- Rear cover at the top of a running robot's left thigh, round the hip yaw drive's mount. 30 a year.
- Datum: hip centre; x out, y back, z up.
- Mount: a horizontal disc, 82 mm across, centred on y = -22, from z = -103 to -94, with an M3 thread in its rear edge at x = 0, z = -98.5.
- Front cover: meets this one at y = -18 and takes 2.9 mm screws from behind at (x, z) = (47, -96) and (-46, -98.6).
- Below z = -104 the thigh's cover yaws 40° each way about the disc's axis.
- The roll drive, 96 mm across, lies along y through the datum. A bracket 80 mm high holds it from the inner side. The leg rolls about it, 25° inward and 40° outward.
- The pelvis's side is a disc about 130 mm across on the x axis, inboard of x = -58.

Most of this cover's shape is what other parts leave over. I start from the thigh's smooth outline with a 2 mm wall and cut away every path that crosses it. Sintered PA12 takes such a shape without a tool; it is then painted.

A 98 mm bore clears the roll drive by 1 mm. On the inner side the shell is cut away down to z = -66 near the skin, because the drive's bracket swings there. A hollow 133 mm across, tipped by 25 degrees, takes the pelvis's side when the leg is fully in. It cuts lower still: the inner edge ends up near z = -91, about 13 mm above the lower rim. On the outer side the upper edge falls towards the back, so a low band remains.

The lower rim is nearly a circle about the yaw axis, so it stays nearly in line with the turning thigh across a 0.6 mm seam.

One M3 screw ties the band to the mount's rear edge, and two tapping screws pull it against the front cover. All three go in from behind, into 6.4 mm wells with 2 mm floors.

CAD program (FreeCAD, mm):

```python
"""Left hip back."""

import math

import FreeCAD as App
import Part
from FreeCAD import Vector

HIP_YAW_Y = -22  # the axis lies ahead of the line through hip and knee
HIP_ROLL = (-25, 40)  # range from upright
WALL, SEAM = 2, 0.6  # a seam parts two pieces
THIGH_ROWS = [(53, -9, 9, -40, -20, 2.4), (49, -25, 25, -46, -10, 2.8), (38, -40, 40, -52, 4, 3), (20, -51, 51, -59, 18, 3), (0, -55, 55, -64, 27, 2.9),
              (-50, -53, 55, -71, 30, 2.5), (-104, -51, 53, -75, 30, (2.2, 2.2, 0.01)), (-150, -49, 51, -78, 28, (2.3, 2.5, 0.04)), (-200, -46, 47, -77, 22, (2.4, 3, 0.07)),
              (-235, -44, 43, -74, 11, (2.5, 3.8, 0.09)), (-265, -43, 40, -69, 3, (2.6, 4.5, 0.1)), (-310, -40, 38, -58, 2, (2.6, 4.5, 0.1)), (-345, -34, 36, -47, 2, (2.6, 4.5, 0.1))]
THIGH_SEAM_Z = -104
CLEAR = 3.4
POST_D, WELL_D, FLOOR = 9, 6.4, 2  # screw bosses in the shells
LEG_D = 96
YAW_D = 82
YAW_BACK = -103
YOKE_FLANGE = 9
THIGH_SPLIT = -18
HOOD_JOINTS, HIP_BACK_ANCHORS = [(47, -96), (-46, -98.6)], [(0, YAW_BACK + YOKE_FLANGE / 2)]
FAR = 600


def point(axis, w, u, v):
    """The point at w along an axis and (u, v) across it: (y, z) across x, (x, z) across y."""
    return Vector(*{"x": (w, u, v), "y": (u, w, v)}[axis])


def outline(axis, w, *corners):
    """A polygon of corners (u, v) or (u, v, radius), at w along an axis."""
    spots, arcs, ends = [point(axis, w, *c[:2]) for c in corners], [], []
    for k, corner in enumerate(corners):
        here = spots[k]
        back, on = (spots[k - 1] - here).normalize(), (spots[(k + 1) % len(spots)] - here).normalize()
        r, half = corner[2] if len(corner) > 2 else 0, back.getAngle(on) / 2
        reach = r / math.tan(half)
        ends.append((here + back * reach, here + on * reach))
        middle = here + (back + on).normalize() * (r / math.sin(half) - r)
        arcs.append(Part.Arc(ends[-1][0], middle, ends[-1][1]).toShape() if r else None)
    edges = []
    for arc, a, b in zip(arcs, ends, ends[1:] + ends[:1]):
        if arc:
            edges.append(arc)
        edges.append(Part.LineSegment(a[1], b[0]).toShape())
    return Part.Face(Part.Wire(edges))


def section(z, x0, x1, y0, y1, front, back, flute):
    """A closed curve at height z, with its own fullness in front and behind."""
    spots = []
    for k in range(24):
        c, s = math.cos(math.radians(15 * k + 52.5)), math.sin(math.radians(15 * k + 52.5))
        n = back if s > 0 else front
        r = (abs(c) ** n + abs(s) ** n) ** (-1 / n) * (1 - flute * {12: 0.6, 13: 1, 16: 1, 17: 0.6}.get(k, 0))
        spots.append(Vector((x0 + x1) / 2 + (x1 - x0) / 2 * r * c, (y0 + y1) / 2 + (y1 - y0) / 2 * r * s, z))
    curve = Part.BSplineCurve()
    curve.interpolate(Points=spots, PeriodicFlag=True, Parameters=[float(k) for k in range(25)])
    return Part.Wire([curve.toShape()])


def even(rows, count=18):
    """Rows at even steps, on curves that pass through the given ones and never overshoot them."""
    steps = [math.hypot(b[0] - a[0], max(abs(v - u) for u, v in zip(a[1:5], b[1:5]))) for a, b in zip(rows, rows[1:])]
    rates = [[(v - u) / h for u, v in zip(a, b)] for a, b, h in zip(rows, rows[1:], steps)]
    slopes = [rates[0], *([2 * p * q / (p + q) if p * q > 0 else 0 for p, q in zip(a, b)] for a, b in zip(rates, rates[1:])), rates[-1]]
    for i in range(count):
        s, k = i * sum(steps) / (count - 1), 0
        while k < len(steps) - 1 and s > steps[k]:
            s, k = s - steps[k], k + 1
        t, h = s / steps[k], steps[k]
        yield [(1 + 2 * t) * (1 - t) ** 2 * a + t * (1 - t) ** 2 * h * p + t * t * (3 - 2 * t) * b + t * t * (t - 1) * h * q
               for a, b, p, q in zip(rows[k], rows[k + 1], slopes[k], slopes[k + 1])]


def body(rows, wall=0):
    """A smooth solid through rows. With a wall, the room inside it, which is shut at the top and runs out at the bottom."""
    rows = [[*r[:5], *(r[5] if isinstance(r[5], tuple) else (r[5], r[5])), 0][:8] for r in rows]
    rows = list(even(rows))
    if wall:
        near = [(rows[max(k - 1, 0)], rows[min(k + 1, len(rows) - 1)]) for k in range(len(rows))]
        rows = [[r[0], *(r[i] + (1 if i % 2 else -1) * wall * min(math.hypot(1, (b[i] - a[i]) / (b[0] - a[0])), 3) for i in range(1, 5)), *r[5:]]
                for r, (a, b) in zip(rows, near)]
        share = min(wall / abs(rows[1][0] - rows[0][0]), 0.5)
        rows[0] = [u + (v - u) * share for u, v in zip(rows[0], rows[1])]
        rows[-1][0] -= 0.3
    return Part.makeLoft([section(*r) for r in rows], True, False, False, 8)


def thigh_openings():
    drum = outline("x", -FAR, (-23, 70), (-23, -20, 8), (16, -45, 30), (60, -49), (60, 70)).extrude(Vector(2 * FAR, 0, 0))  # the roll drum shows here
    bracket = outline("y", -40.5, (3, 70), (3, 44), (-14, 38), (-12, -46), (-32, -66), (-70, -66), (-70, 70)).extrude(Vector(0, FAR, 0))  # the hip bracket swings here
    scoop = outline("y", 0, (-56, 0), (-56, 133 / 2, 4), (-78, 133 / 2), (-83, 124.5 / 2), (-120, 124.5 / 2), (-120, 0))
    scoop = scoop.revolve(Vector(0, 0, 0), Vector(1, 0, 0), 360)
    scoop = scoop.rotated(Vector(0, 0, 0), Vector(0, 1, 0), HIP_ROLL[0])  # takes the side of the pelvis when the leg swings in
    drive = Part.makeCylinder((LEG_D + 2) / 2, 100, Vector(0, -40, 0), Vector(0, 1, 0))
    return [drum, bracket, scoop, drive]


def screw_posts():
    posts = []
    for x, z in HOOD_JOINTS:
        way = math.copysign(1, x)  # keeps the cylinder's seam in the wall
        posts.append(Part.makeCylinder(POST_D / 2, 2 * FAR, Vector(x, -way * FAR, z), Vector(0, way, 0)))
    for x, z in HIP_BACK_ANCHORS:
        posts.append(Part.makeCylinder(POST_D / 2, FAR, Vector(x, HIP_YAW_Y + YAW_D / 2, z), Vector(0, 1, 0)))
    return posts


def wells(spots, face):
    """Sunk screw holes whose floor lies on a face; the heads are behind it."""
    tools = []
    for x, z in spots:
        tools.append(Part.makeCylinder(CLEAR / 2, FLOOR, Vector(x, face, z), Vector(0, 1, 0)))
        tools.append(Part.makeCylinder(WELL_D / 2, FAR, Vector(x, face + FLOOR, z), Vector(0, 1, 0)))
    return tools


def make_left_hip_back():
    # a body less its room, in which screw posts are left standing
    room = body(THIGH_ROWS, WALL)
    for post in screw_posts():
        room = room.cut(post)
    part = body(THIGH_ROWS).cut(room)
    part = part.common(Part.makeBox(2 * FAR, FAR, FAR, Vector(-FAR, THIGH_SPLIT, THIGH_SEAM_Z + SEAM / 2)))
    for tool in thigh_openings() + wells(HOOD_JOINTS, THIGH_SPLIT) + wells(HIP_BACK_ANCHORS, HIP_YAW_Y + YAW_D / 2):
        part = part.cut(tool)
    return max(part.Solids, key=lambda solid: solid.Volume)  # without the offcuts of its openings


result = make_left_hip_back()
Part.show(result)
```
